Twelve of these coils drive a 200 V servo motor, four in series to a phase: 72,000 a year. Radii are from the motor's axis.

The coil is wound on an insulating barrel 10.5 mm wide, with half-round ends about centres 57 mm apart. Cheeks limit it to radii 36.3 to 51.5. It must stay inside a 30° sector, 15° to each side of its tooth, less 0.13 mm for a separating film. At the front it may bulge 18 mm past the end's centre. Both wire ends must leave rearward, 14.5 mm past the other centre, one of them over the outer cheek.

One turn yields 0.205 mV/rpm. A phase needs 30 to 33 mV/rpm and at most 0.35 ohm cold, and carries 8.7 A continuously and 26.5 A at peak. The coil is varnished in place.

At 0.205 mV/rpm a turn, four coils of 39 turns give 32 mV/rpm.

The wire is copper, 1.4 mm bare and 1.5 mm over its enamel. A mean turn is about 170 mm, so a phase takes 26.5 m and has 0.0175 × 26.5 / 1.54 = 0.30 ohm. At 8.7 A the copper carries 5.7 A/mm².

Loose turns wouldn't fit the sector. Five layers therefore nest in each other's grooves, 1.32 mm apart instead of 1.52. The third layer runs the full height, and the fourth and fifth use only the wider outer part, which leaves about 0.08 mm to the film.

The wire changes rows at the front, where there is room to bulge. It starts next to the outer cheek and leaves over it in an S of 4 mm radius, so the start never crosses the later layers.

The part in CadQuery (millimetres):

```python
"""Stator coil."""

from math import cos, radians, sin
import cadquery as cq

STACK = 55
ENAMELLED_D = 1.5
WIRE_PITCH = 1.52
LAYERS = ((9, 0, 0, 0), (0.5, 8.5, 1.3, 1.6), (9, 0, 2.4, 3.5), (2.5, 8.5, 5.1, 3.8), (9, 6, 4.5, 5.6))
WINDING_FROM = 36.3
TAIL = 14.5
LEAD_IN_R = 4
LEAD_IN_ANGLE = 45
BOBBIN_WALL = 0.8
BARREL_W = 10.5
WINDOW_L = STACK + 0.4
LEG_LENGTH = WINDOW_L + 2 * BOBBIN_WALL


def coil_legs():
    """The front ends of the wire's straight runs through the two slots, in the order in which it is wound."""
    legs = []
    for layer, (first, last, climb, rise) in enumerate(LAYERS):
        side, step = (BARREL_W + WIRE_PITCH) / 2 + layer * WIRE_PITCH * sin(radians(60)), 1 if last > first else -1
        for k in range(round(abs(last - first)) + 1):
            x, z = WINDING_FROM + (first + k * step + 0.5) * WIRE_PITCH, -rise if k else -climb
            legs += [cq.Vector(legs[-1].x, -legs[-1].y, z), cq.Vector(x, -side, z)] if legs else [cq.Vector(x, -side, 0)]
    return legs[1:]


LEAD_IN_OUT, LEAD_IN_LENGTH = 2 * LEAD_IN_R * (1 - cos(radians(LEAD_IN_ANGLE))), 2 * LEAD_IN_R * sin(radians(LEAD_IN_ANGLE))
COIL_TIPS = [cq.Vector(leg.x + out, leg.y, LEG_LENGTH + TAIL) for leg, out in ((coil_legs()[0], LEAD_IN_OUT), (coil_legs()[-1], 0))]

legs = coil_legs()
backs = [cq.Vector(leg.x, leg.y, LEG_LENGTH) for leg in legs[:-1]] + [COIL_TIPS[-1]]
swerve = cq.Vector(LEAD_IN_OUT, 0, LEAD_IN_LENGTH)

wire = [cq.Edge.makeLine(COIL_TIPS[0], backs[0] + swerve)]
for share in (0.5, 0):
    run = wire[-1]
    wire.append(cq.Edge.makeTangentArc(run.endPoint(), run.tangentAt(1), backs[0] + swerve * share))
for k, (front, back) in enumerate(zip(legs, backs)):
    run = cq.Edge.makeLine(front, back) if k % 2 else cq.Edge.makeLine(back, front)
    wire.append(run)
    if k + 1 < len(legs):
        wire.append(cq.Edge.makeTangentArc(run.endPoint(), run.tangentAt(1), (backs if k % 2 else legs)[k + 1]))

coil = (
    cq.Workplane("XY", origin=COIL_TIPS[0].toTuple())
    .circle(ENAMELLED_D / 2)
    .sweep(cq.Wire.assembleEdges(wire), transition="transformed")
)

result = coil
```
